The roof of a printer's cabinet is made in three pieces. This one covers the gas bay at the left. Datum: the cabinet's outer front left corner; x to the right, y to the rear.
- The cabinet is 1,500 mm deep, and its upright corners have a radius of 50 mm.
- The skin's top flanges and a cross member give a level seat. The member is 80 mm wide, with its middle at x 580.
- The middle roof, 2 mm thick, shares that member and starts at x 580.5. The two should lie flush.
- M6 threads in the seat: x 76, 300 and 520 at y 45 and 1,455; y 195, 565, 935 and 1,305 at x 45; y 300, 750 and 1,200 at x 562.
- A vent with an M12 thread stands at x 81, y 200 and lets argon out of the machine.
- Nobody stands on it. Make 40 a year.

All four edges have a seat, so the roof can be a flat sheet without folds. It is 2 mm thick, to lie flush with the middle roof. Over the roughly 480 mm between the left flange and the cross member, it sags by less than 1 mm under its own weight.

The sheet measures 579.5 x 1,500 mm. That leaves a 1 mm joint to the middle roof, above the cross member, so that no open gap leads into the bay. The two outer corners follow the cabinet's 50 mm radius; square ones would stick out over the skin.

Thirteen holes of 6.6 mm take the M6 screws, with 0.3 mm of play all round. Three of them stand 17.5 mm from the joint and hold that edge down on the member. A 12.5 mm hole takes the vent.

It is DC01, laser-cut in one pass and powder coated.

The part in OpenSCAD (millimetres):

```openscad
// Left roof. x = 0 is the middle of the cabinet's width, 1300 to the right of
// the brief's datum; y = 0 is the cabinet's front, z = 0 the roof's upper face.

$fn = 96;

HALF_W = 1300;
DEPTH = 1500;
CORNER_R = 50;
SEAM_L = -720;
SHEET = 2;
SCREW_IN = 45;
VENT_AT = [-1219, 200];
VENT_D = 12.5;
RAIL_SCREW_X = [-1224, -1000, -780];
SIDE_SCREW_U = [-555, -185, 185, 555];
CLEARANCE = 6.6;  // M6
eps = 0.1;

ROOF_SCREWS = [
    for (x = RAIL_SCREW_X, y = [SCREW_IN, DEPTH - SCREW_IN]) [x, y],
    for (u = SIDE_SCREW_U) [-HALF_W + SCREW_IN, DEPTH / 2 - u]
];
ROOF_SEAM_SCREWS = [for (k = [-1, 0, 1]) [SEAM_L - 18, DEPTH / 2 + k * 450]];

// The sheet's outline: square at the seam, rounded at the outer end.
module outline() {
    edge = SEAM_L - 0.5;
    hull() {
        for (y = [CORNER_R, DEPTH - CORNER_R])
            translate([-HALF_W + CORNER_R, y]) circle(CORNER_R);
        translate([edge - CORNER_R, 0]) square([CORNER_R, DEPTH]);
    }
}

// Holes through the sheet.
module bore(d, at) {
    for (p = at)
        translate([p[0], p[1], -SHEET - eps])
            cylinder(d = d, h = SHEET + 2 * eps);
}

difference() {
    translate([0, 0, -SHEET]) linear_extrude(SHEET) outline();
    bore(CLEARANCE, ROOF_SCREWS);
    bore(CLEARANCE, ROOF_SEAM_SCREWS);
    bore(VENT_D, [VENT_AT]);
}
```
